A dividing head turns its work once for 40 turns of a hand crank. Part turns are counted on a fixed plate, in which the crank's spring pin drops into holes. This plate must offer circles of 37, 39, 41, 43, 47 and 49 equal spaces.

Take the crank's axis and the hub flange behind the plate as datums. The flange is 64 mm across, and its centre lies 5 mm off that axis. A 20.96 mm boss stands on it, on the crank's axis, with three M4 threads round it at 16 mm radius. The plate's front face must lie 7 mm from the flange. Two sector arms turn on that face, on rings 36 mm across, so nothing may stand out under them.

The pin is 2.96 mm in diameter, reaches 3.5 mm behind the front face and can be set at any radius from 26 to 46 mm. The crank may push it with 2 N m. With the hub turned to free the work from the crank, the machine table comes within 57 mm of the axis. Users change plates by hand, among coolant and chips. Make 1,500 a year.

Six circles must share the 20 mm of radius that the pin can reach, so they lie 4 mm apart, from 26 to 46 mm. With 3 mm holes that leaves 1 mm of steel where holes of neighbouring circles line up. The 37 circle is innermost, with 1.4 mm between its holes; the larger counts go outward, where there is more room.

Nobody can tell 47 holes from 49 at a glance, and the wrong circle spoils the work. So the six counts are engraved on the front face, clockwise with the innermost circle first, in figures 2.5 mm high at 22.6 mm radius. The countersinks reach out to 20.7 mm and the first holes begin at 24.5 mm, which leaves the figures over 0.5 mm on either side. They are cut 0.2 mm deep, not stamped, since a punch would raise rims under the sector arms.

The holes are blind and 4.5 mm deep, 1 mm deeper than the pin goes. At 26 mm radius the pin pushes with 2 / 0.026 = 77 N, or about 9 MPa on the 3 mm of its full diameter. Plain C45 carries that without hardening.

The disc is 100 mm across and clears the table by 7 mm. Its 21 mm bore centres it on the boss. Three countersunk screws sit just below the face, so the sector arms pass over them.

It is turned, then drilled and engraved. A hole 0.05 mm out of place at 26 mm radius is 0.11 degrees at the crank, but only 0.003 at the work.

The model, in build123d:

```python
"""Hole plate."""

from build123d import *

EDGE = 0.5
CLEAR = {4: 4.5, 5: 5.5, 6: 6.6, 8: 9, 10: 10.5}  # clearance holes, ISO 273
COUNTERSINK = 9.4
BOSS_D = 21
PLATE_D = 100
PLATE_T = 7
PLATE_SCREWS_R = 16
HOLE_D, HOLE_DEPTH = 3, 4.5
CIRCLES = (26, 30, 34, 38, 42, 46)  # radii, from the innermost circle outward
HOLES_C = (37, 39, 41, 43, 47, 49)
COUNTS_R, COUNTS_STEP = 22.6, 15  # the engraved counts: their radius, and the degrees from one to the next
FIGURE_H, FIGURE_LINE, FIGURE_DEPTH, FIGURE_PITCH = 2.5, 0.3, 0.2, 1.9
FIGURE_GRID = (FIGURE_H - FIGURE_LINE) / 4
FIGURES = {  # the corners of each figure's line, on a grid 2 wide and 4 high
    "1": ((-1, 1), (0, 2), (0, -2)),
    "3": ((-1, 2), (1, 2), (0, 0.5), (1, -0.5), (1, -2), (-1, -2)),
    "4": ((0.5, -2), (0.5, 2), (-1, -1), (1, -1)),
    "7": ((-1, 2), (1, 2), (-0.5, -2)),
    "9": ((1, 0), (-1, 0), (-1, 2), (1, 2), (1, -2)),
}
CRANK_ANGLE = 117


def rounds(start, *steps, mode=Mode.ADD):
    """Cylinders along z, end to end; each step is (diameter, where it ends)."""
    for d, end in steps:
        with Locations((0, 0, (start + end) / 2)):
            Cylinder(d / 2, abs(end - start), mode=mode)
        start = end


def draw_figure(figure):
    """One figure, as straight strokes that overlap at the corners."""
    points = [Vector(x, y) * FIGURE_GRID for x, y in FIGURES[figure]]
    for a, b in zip(points, points[1:]):
        ahead = (b - a).normalized() * (FIGURE_LINE / 2)
        side = ahead.rotate(Axis.Z, 90)
        Polygon(a - ahead + side, a - ahead - side, b + ahead - side, b + ahead + side, align=None)


counts = HOLES_C

with BuildPart() as plate:
    rounds(0, (PLATE_D, PLATE_T))
    Hole(BOSS_D / 2)
    chamfer(plate.edges().filter_by(GeomType.CIRCLE), EDGE)
    with Locations((0, 0, PLATE_T)):
        for holes, r in zip(counts, CIRCLES):
            with PolarLocations(r, holes, CRANK_ANGLE):
                Hole(HOLE_D / 2, HOLE_DEPTH)
        with PolarLocations(PLATE_SCREWS_R, 3):
            CounterSinkHole(CLEAR[4] / 2, COUNTERSINK / 2, counter_sink_angle=90)
    with BuildSketch(Plane.XY.offset(PLATE_T)):  # the counts, clockwise from the innermost circle's
        for k, count in enumerate(counts):
            for figure, x in zip(str(count), (-FIGURE_PITCH / 2, FIGURE_PITCH / 2)):
                with Locations(Rot(0, 0, COUNTS_STEP * (2.5 - k)) * Pos(x, COUNTS_R)):
                    draw_figure(figure)
    extrude(amount=-FIGURE_DEPTH, mode=Mode.SUBTRACT)

result = plate.part
```
